Each of a drone's six arms is held near the centre by two split clamps between frame plates 44 mm apart, and this piece is the lower half of the inner clamp. Measured from the lower plate's top face, the 30 mm round arm has its axis 20.31 mm up at the middle of the piece and rises outward at 5 degrees; M3 screws pass at 19 mm to either side of it, 8 mm long from below through the 2 mm plate, and 35 mm long from above, ending 11 mm over the plate. A rotor thrust of 95 N, 708 mm out along the arm, levers over the outer clamp 43 mm further out and presses the arm down here with 1.25 kN; 900 are needed a year.

The arm bears downward, so a plain block under it does the job. I mill it from 6061-T6, 10 mm thick along the arm and 46 mm wide. The pressure in the bore is 1,250 N / (30 × 10 mm) = 4.2 MPa, so a longer block isn't needed.

The 30 mm bore is cut at the arm's 5 degrees; a level one would touch only at its edges. The top face stops 0.5 mm below the arm's axis. With the same on the upper half, that leaves a 1 mm slit, so the screws close on the arm before the halves meet.

Both screw holes are M3, tapped from both ends. The lower screw enters 6 mm and the upper one 8.8 mm, with 5 mm between their tips. The saddle therefore stays on the lower plate when the clamp is opened. Between bore and thread 2.5 mm of metal remains.

CAD program (FreeCAD, mm):

```python
"""Inner saddle."""

import math
import FreeCAD as App
import Part
from FreeCAD import Vector

ARM_Z = 325  # where the arms' axes meet
DIHEDRAL = 5
SEAM_Z = 342
SHELL_WALL = 1.5
BELLY_H = 47.5
BELLY_Z = SEAM_Z - BELLY_H
POST_L = 15  # posts that carry the lower shell
PLATE_T, PLATE_GAP = 2, 44
LOWER_Z = BELLY_Z + SHELL_WALL + POST_L  # underside of the lower plate
FLOOR_Z = LOWER_Z + PLATE_T
CLAMP_R = (95, 138)  # inner and outer arm clamp
CLAMP_T, CLAMP_W, CLAMP_SLIT, CLAMP_SCREW_Y = 10, 46, 1, 19
TUBE_D = 30
Z = Vector(0, 0, 1)


def sin(angle):
    return math.sin(math.radians(angle))


def cos(angle):
    return math.cos(math.radians(angle))


def tan(angle):
    return math.tan(math.radians(angle))


def rod(d, start, way, length):
    """A round boss from start along way."""
    return Part.makeCylinder(d / 2, length, start, way)


def slab(xs, ys, zs):
    """A block between those limits."""
    return Part.makeBox(xs[1] - xs[0], ys[1] - ys[0], zs[1] - zs[0], Vector(xs[0], ys[0], zs[0]))


def about(width, middle=0):
    return middle - width / 2, middle + width / 2


def clamp_height(r):
    """The height of an arm's axis over the lower plate, that far from the centre."""
    return round(ARM_Z + r * tan(DIHEDRAL) - FLOOR_Z, 2)


def clamp_bore(r):
    way = Vector(cos(DIHEDRAL), 0, sin(DIHEDRAL))
    return rod(TUBE_D, Vector(0, 0, clamp_height(r)) - way * CLAMP_T, way, 2 * CLAMP_T)


r = CLAMP_R[0]

part = slab(about(CLAMP_T), about(CLAMP_W), (0, clamp_height(r) - CLAMP_SLIT / 2))
part = part.cut(clamp_bore(r))
for y in (-CLAMP_SCREW_Y, CLAMP_SCREW_Y):
    part = part.cut(rod(3, Vector(0, y, 0), Z, PLATE_GAP))  # M3, tapped from both ends

result = part
Part.show(result)
```
